- Stiffens the glued corner where an upright wooden face, 4 mm thick, meets a round wooden shelf. It is seen from the front.
- Datum: the corner line at the face's front, at mid-width.
- The shelf is a disc of 79 mm radius; its centre lies 9 mm behind the corner line, which makes the shelf 157 mm wide along that line.
- The face has curved sides: it is 153 mm wide at the shelf and 157 mm wide 15.5 mm up.
- A 52 mm sound hole in the shelf, centred 30 mm in front of the face, must stay open.
- Bolt washers on the shelf begin 25 mm in front of the face.
- Worst load: 2 N on the face, 150 mm up.
- Dry room. Ten a year.

The corner needs glue area more than strength. A strip of pine, sawn to a triangular section with 15.5 mm sides, gives both boards a broad face and stays well short of the washers. Flats of 1 mm replace the two feather edges, which would splinter.

The push makes 2 × 150 = 300 N·mm. Over the strip's 15.5 mm that is about 19 N, on some 2000 mm² of glue at the shelf: next to nothing.

The strip is 156 mm long at the face. Its ends are mitred by 12°, so they follow the shelf's round edge about half a millimetre inside it. The face is narrower at its foot, so there each end of the strip stands 1.6 mm past it; this step runs out 12 mm up. It shows a little from behind, but the strip still has its full seat on the shelf.

The sound hole would be partly covered, so the router carries its 52 mm circle up through the strip. The scoop is 43 mm wide at the front and leaves 4 mm of wood against the face, so the strip stays in one piece.

The model, in CadQuery:

```python
"""Back strip."""

import math
import cadquery as cq

SOUND_D, SOUND_Y = 52, -39
FACE_FRONT = -9
STRIP_L, STRIP_SIDE, STRIP_LAND, STRIP_MITRE = 156, 15.5, 1, 12
STRIP_SECTION = [(0, 0), (0, STRIP_SIDE), (-STRIP_LAND, STRIP_SIDE), (-STRIP_SIDE, STRIP_LAND), (-STRIP_SIDE, 0)]

back_l = STRIP_L - 2 * STRIP_SIDE * math.tan(math.radians(STRIP_MITRE))

mitred = (
    cq.Workplane("XY")
    .polyline([
        (-STRIP_L / 2, 0),
        (-back_l / 2, -STRIP_SIDE),
        (back_l / 2, -STRIP_SIDE),
        (STRIP_L / 2, 0),
    ])
    .close()
    .extrude(STRIP_SIDE)
)

sound = (
    cq.Workplane("XY")
    .center(0, SOUND_Y - FACE_FRONT)
    .circle(SOUND_D / 2)
    .extrude(STRIP_SIDE)
)

strip = (
    cq.Workplane("YZ")
    .polyline(STRIP_SECTION)
    .close()
    .extrude(STRIP_L / 2, both=True)
    .intersect(mitred)
    .cut(sound)
)

result = strip
```
